Please design the upper deck of a 5-inch quadcopter, 3,000 a year. It closes the body and carries the battery and an action camera, which press on it with 35 N at full thrust.

Datum: midway between the four main standoffs, on the underside; x right, y forward. Standoffs are 5 mm across and tapped M3: four at (±16, ±31.25), two at (±13.5, 76). Two 16 mm straps hold the load.

An FPV camera sits below the nose. Its tilt axis is at y 71.5, 10 mm down, and it tilts up 45 degrees. The case is 19 mm wide and high and reaches 5 mm ahead of the axis; its 14 mm lens reaches 15 mm ahead and must see out. Propeller discs of 127 mm turn at (±86.25, 73.75); stay 2 mm clear. Give an antenna somewhere to be tied at the tail. Low mass matters, and inside corners need 1 mm radius or more.

The 35 N load on a 62.5 mm span gives 547 N·mm at most. I rout the plate from 2 mm carbon-epoxy laminate and open five windows along the middle to save mass. At mid span 24.1 mm of width remains, and the stress is about 34 MPa.

Two 20 mm slots near the right edge take the straps, which return round the left edge. The slots are centred 17.5 mm right of the centre line and the left edge lies 17.5 mm the other way, so the pull is nearly central.

At the nose, two ears reach the front standoffs, with a notch between them for the lens. The ears' outer edges clear the propeller discs by 4.1 mm. The case's upper front corner swings 10.7 mm above its axis, so a rebate 1 mm deep under the ears lets it pass. A tab with an eye at the tail holds the antenna. Screw holes have a lead-in on top, where the screws enter.

CAD program (CadQuery, mm):

```python
"""Top plate. Origin under the middle of the four main screws. The right edge runs straight, to carry the strap slots."""

import math
import cadquery as cq

POST_X, POST_Y = 32 / 2, 62.5 / 2  # the four main standoffs, each on an arm's centre line
NOSE_POST_X, NOSE_POST_Y = 27 / 2, 76
PLATE_T = 2
SCREW_HOLE = 3.2  # ISO 273 fine for M3
LEAD_IN = 0.3
CORNER_R = 1  # the smallest corner; inside, it is the cutter's radius
EAR_R, NOTCH_FLANK, NOTCH_Y, NOTCH_R = 5.1, 6, 64.3, 3
BOSS_R, BOSS_BLEND_R, STEP_BLEND_R = 4.6, 12, 3
LEFT_EDGE = -17.5
TAB_Y, TAB_R, TAB_FLANK, TAB_BLEND_R = -40.5, 4.8, 6, 2.5
EYE_R, EYE_FLANK = 1.7, 15
WINDOWS = ((43.5, 15, 7.5), (30, 13, 13), (13.7, 13, 13), (-2.3, 12, 13), (-19.7, 12, 14))  # y, width, length
CROSS_SLOT = (58.8, 15, 4.5)
TIE_HOLE_Y, TIE_HOLE = 51.4, 3
STRAP_SLOT_X, STRAP_SLOT_YS, STRAP_SLOT_L, STRAP_SLOT_W = 17.5, (9, -16.8), 20, 2
POST_D = 5
CAMERA_W = 19
CAMERA_HEAD_D = 4
CASE_AHEAD = 5
TILT_AXIS_BEHIND = (POST_D + CAMERA_HEAD_D) / 2  # of the standoff, so that screw and driver pass it
TILT_AXIS_Y = NOSE_POST_Y - TILT_AXIS_BEHIND
BAY_PLAY = 0.5
BAY_W, BAY_END = CAMERA_W + 2 * BAY_PLAY, TILT_AXIS_Y + CASE_AHEAD + BAY_PLAY
REBATE_Y, REBATE_DEPTH = 66, 1  # the camera case's upper front edge rises into a rebate under the ears


def sin(degrees):
    return math.sin(math.radians(degrees))


def tan(degrees):
    return math.tan(math.radians(degrees))


CORNERS = ((1, 1), (-1, 1), (-1, -1), (1, -1))
OUTER_SCREWS = [(i * POST_X, j * POST_Y) for i, j in CORNERS]
NOSE_POSTS = [(NOSE_POST_X, NOSE_POST_Y), (-NOSE_POST_X, NOSE_POST_Y)]
POSTS = OUTER_SCREWS + NOSE_POSTS


def flip_x(corners):
    """The same corners on the left side, in the order that continues the outline."""
    return [(-x, y, r) for x, y, r in reversed(corners)]


def outline(corners):
    """A closed wire through corners (x, y, radius), anticlockwise."""
    points = [cq.Vector(x, y) for x, y, _ in corners]
    shape = cq.Workplane("XY")
    for i, (_, _, r) in enumerate(corners):
        corner = points[i]
        back = (points[i - 1] - corner).normalized()
        ahead = (points[(i + 1) % len(points)] - corner).normalized()
        half = back.getAngle(ahead) / 2
        start = corner + back * (r / math.tan(half))
        shape = shape.lineTo(start.x, start.y) if i else shape.moveTo(start.x, start.y)
        if r:
            middle = corner + (back + ahead).normalized() * (r / math.sin(half) - r)
            end = corner + ahead * (r / math.tan(half))
            shape = shape.threePointArc((middle.x, middle.y), (end.x, end.y))
    return shape.close()


def nearest(body, *points):
    """The body's upright edges that lie nearest to the points."""
    edges = body.edges("|Z").vals()
    return body.newObject(
        [min(edges, key=lambda e: math.hypot(e.Center().x - x, e.Center().y - y)) for x, y in points]
    )


def window(y, width, length, depth):
    """A block with rounded corners, centred on y, from the underside up."""
    return (
        cq.Workplane("XY", origin=(0, y, 0))
        .box(width, length, depth, centered=(True, True, False))
        .edges("|Z")
        .fillet(CORNER_R)
    )


nose_edge, right_edge, rear_edge = NOSE_POST_X + EAR_R, POST_X + BOSS_R, -POST_Y - BOSS_R
ear_point = NOSE_POST_Y + EAR_R / tan(NOTCH_FLANK / 2)
tab_point, eye_point = TAB_Y - TAB_R / sin(TAB_FLANK), TAB_Y - EYE_R / sin(EYE_FLANK)
nose = [(nose_edge, POST_Y, 0), (nose_edge, ear_point, EAR_R), (nose_edge - (ear_point - NOTCH_Y) * tan(NOTCH_FLANK), NOTCH_Y, NOTCH_R)]
tab_root = [((rear_edge - tab_point) * tan(TAB_FLANK), rear_edge, TAB_BLEND_R)]
right = [(right_edge, rear_edge, BOSS_R), (right_edge, POST_Y, 0)]
left = [(LEFT_EDGE, POST_Y, 0), (LEFT_EDGE, -POST_Y, 0), (-POST_X, -POST_Y, 0), (-POST_X, rear_edge, 0)]
blank = outline([*flip_x(tab_root), (0, tab_point, TAB_R), *tab_root, *right, *nose, *flip_x(nose), *left])
eye_side = [((rear_edge - eye_point) * tan(EYE_FLANK), rear_edge, CORNER_R)]
eye = outline([(0, eye_point, EYE_R), *eye_side, *flip_x(eye_side)])

bosses = cq.Workplane("XY").pushPoints(OUTER_SCREWS[:3]).circle(BOSS_R).extrude(PLATE_T)
plate = blank.extrude(PLATE_T).union(bosses)
plate = nearest(plate, (LEFT_EDGE, POST_Y - BOSS_R), (LEFT_EDGE, BOSS_R - POST_Y)).fillet(BOSS_BLEND_R)
plate = nearest(plate, (-nose_edge, POST_Y + BOSS_R), (nose_edge, POST_Y + BOSS_R)).fillet(STEP_BLEND_R)
plate = plate.cut(eye.extrude(PLATE_T))
for y, width, length in (*WINDOWS, CROSS_SLOT):
    plate = plate.cut(window(y, width, length, PLATE_T))
strap_slots = (
    cq.Workplane("XY")
    .pushPoints([(STRAP_SLOT_X, y) for y in STRAP_SLOT_YS])
    .slot2D(STRAP_SLOT_L, STRAP_SLOT_W, 90)
    .extrude(PLATE_T)
)
plate = plate.cut(strap_slots)
plate = plate.cut(window((REBATE_Y + BAY_END) / 2, BAY_W, BAY_END - REBATE_Y, REBATE_DEPTH))
top = cq.Workplane("XY", origin=(0, 0, PLATE_T))
plate = plate.copyWorkplane(top).pushPoints([(0, TIE_HOLE_Y)]).hole(TIE_HOLE)
plate = plate.copyWorkplane(top).pushPoints(POSTS).cskHole(SCREW_HOLE, SCREW_HOLE + 2 * LEAD_IN, 90)

result = plate
```
